- One of two side arms that hold the pivot of a leg's hip. Datum: the pivot's axis and the leg's mid-plane.
- Foot: it stands on a block whose side face lies 10.5 mm from the mid-plane. The block has two M2.5 threads at ±6.5 mm, 22.2 mm below the pivot, and a ledge 25 mm below it.
- Pivot: a ground 3.99 mm shaft. Here the arm must run between two lugs of the moving link, in the space from 3.5 to 9 mm off the mid-plane.
- The link swings 90° to each side. In that space it has a flat shoulder 11 mm from the pivot and 17 mm wide, which must strike this arm before 100°.
- The link's bevel pinion turns about the link's axis and stands out into that space too: its teeth reach a radius of 4.9 mm at 6.4 mm from the pivot, and 7.3 mm at 9.5 mm. They must not touch this arm.
- Load: 26 N sideways on the foot, 188 mm out, pulls or pushes this arm along its length with about 260 N.
- The arm must be able to line itself up on the shaft.
- Six a year.

Foot and pivot lie in different planes, so the sheet is joggled by 4.5 mm. That asks for an alloy that bends: 5052-H32, 2.5 mm thick, laser-cut and bent at 30° with an inside radius equal to its thickness. The pivot end then fills 6 to 8.5 mm and clears the lugs on both sides.

The pull of 260 N acts 4.5 mm off line and bends the joggle with 1.2 N m. Over the full 20 mm width that is 56 MPa.

The end round the pivot has only a 5 mm radius and flares to 20 mm width below. The shoulder, 11 mm out, passes the 10 mm half-width at 90° and lands on the edge at about 96°. There the pinion's teeth still clear the flared side by about 0.5 mm.

The foot reaches only 6.4 mm below its bend line, too short to lie across the die. So the blank is cut 10 mm longer there, and the foot is milled to length after bending. The holes come after bending, in a jig, with the pivot's reamed to 4.01 mm. The foot ends 0.2 mm above the ledge, so the arm settles on the shaft before its screws are tightened.

CAD program (build123d, mm):

```python
"""Cranked cheek."""

import math
from collections import namedtuple
from functools import cache
from build123d import *

HIP_AT = 110  # body centre to hip axis
HUB_TO = 81
BEARING_PLAY = 0.01
CROSS_T = 4
CROSS_TOP = HUB_TO + CROSS_T
BLOCK_X = 10
CHEEK_SCREW_X, CHEEK_SCREW_Z = 6.5, CROSS_TOP + 2.8
CHEEK_FLOAT = 0.2  # the cranked cheek lines itself up on the pivot before its screws are tightened
ARM_T, ARM_HALF, DISC_R = 2.5, 5, 9
GEAR_ARM_Y, BOARD_ARM_Y = 10.5, 6  # inner faces of the two arms, at -y and +y
CRANKED_CHEEK_FLARE = 27
CRANK_Z, CRANK_ANGLE, CRANK_RADIUS = -18.4, 30, 2.5  # the cranked cheek's first bend
PIVOT_D = 4
CLEARANCE = {2: 2.2, 2.5: 2.7, 3: 3.4, 6: 6.6}
DRILL_POINT = 0.3  # times the drill
HANGING = (Align.CENTER, Align.CENTER, Align.MAX)
Drilling = namedtuple("Drilling", "spots d depth tap tap_depth countersink ream pitch", defaults=(0, 0, 0, 0, 0))  # spots: (mouth, direction)


def mouth(spot):
    """The place of a screw in that hole: z points out of it."""
    return Location(Plane(origin=spot[0], z_dir=-Vector(spot[1])))


PIVOT_HOLE = Drilling([((0, BOARD_ARM_Y + ARM_T, 0), (0, -1, 0))], 3.8, ARM_T + 1.5, ream=PIVOT_D + BEARING_PLAY)
CHEEK_FOOT = [Drilling([((x, side * (GEAR_ARM_Y + ARM_T), CHEEK_SCREW_Z - HIP_AT), (0, -side, 0)) for x in (-CHEEK_SCREW_X, CHEEK_SCREW_X)],
                       CLEARANCE[2.5], ARM_T + 0.5) for side in (-1, 1)]
CRANKED_CHEEK_HOLES = [CHEEK_FOOT[1], PIVOT_HOLE]


def drilled(*drillings):
    """Cuts holes, with their drill points, threads and countersinks."""
    for hole in drillings:
        r = (hole.ream or hole.d) / 2
        with Locations(*[mouth(spot) for spot in hole.spots]):
            Cylinder(r, hole.depth, align=HANGING, mode=Mode.SUBTRACT)
            with Locations((0, 0, -hole.depth)):
                Cone(0, r, DRILL_POINT * hole.d, align=HANGING, mode=Mode.SUBTRACT)
            if hole.tap:
                Cylinder(hole.tap / 2, hole.tap_depth, align=HANGING, mode=Mode.SUBTRACT)
            if hole.countersink:
                Cone(r / 2, hole.countersink / 2, (hole.countersink - r) / 2, align=HANGING, mode=Mode.SUBTRACT)


def across(y):
    """The plane at y, drawn in (x, z); its normal points to -y."""
    return Plane.XZ.offset(-y)


def flared(r, flare, half, foot):
    """A round end about the origin, whose sides flare to that half width and then run straight down to the foot."""
    with BuildSketch() as outline:
        with BuildLine():
            crown = CenterArc((0, 0), r, flare, 180 - 2 * flare)
            shoulder = -(half - (crown @ 0).X) / math.tan(math.radians(flare)) + (crown @ 0).Y
            Polyline(crown @ 1, (-half, shoulder), (-half, foot), (half, foot), (half, shoulder), crown @ 0)
        make_face()
    return outline.sketch


def cranked_cheek_outline(longer=0):
    """In (x, z) about the hip axis; longer: added at the foot."""
    return flared(ARM_HALF, CRANKED_CHEEK_FLARE, BLOCK_X, CROSS_TOP - HIP_AT + CHEEK_FLOAT - longer)


CRANK_RUN = (GEAR_ARM_Y - BOARD_ARM_Y) / math.tan(math.radians(CRANK_ANGLE))


@cache
def make_cranked_cheek():
    outline = cranked_cheek_outline()
    with BuildPart() as cheek:
        with BuildSketch(Plane.YZ):
            with BuildLine():
                low, high = GEAR_ARM_Y + ARM_T / 2, BOARD_ARM_Y + ARM_T / 2
                FilletPolyline((low, CROSS_TOP - HIP_AT - 1), (low, CRANK_Z), (high, CRANK_Z + CRANK_RUN), (high, DISC_R + 1), radius=CRANK_RADIUS + ARM_T / 2)
            trace(line_width=ARM_T)
        extrude(amount=BLOCK_X + 1, both=True)
        extrude(across(2 * GEAR_ARM_Y) * outline, 2 * GEAR_ARM_Y, mode=Mode.INTERSECT)
        drilled(*CRANKED_CHEEK_HOLES)
    return cheek.part


result = make_cranked_cheek()
```
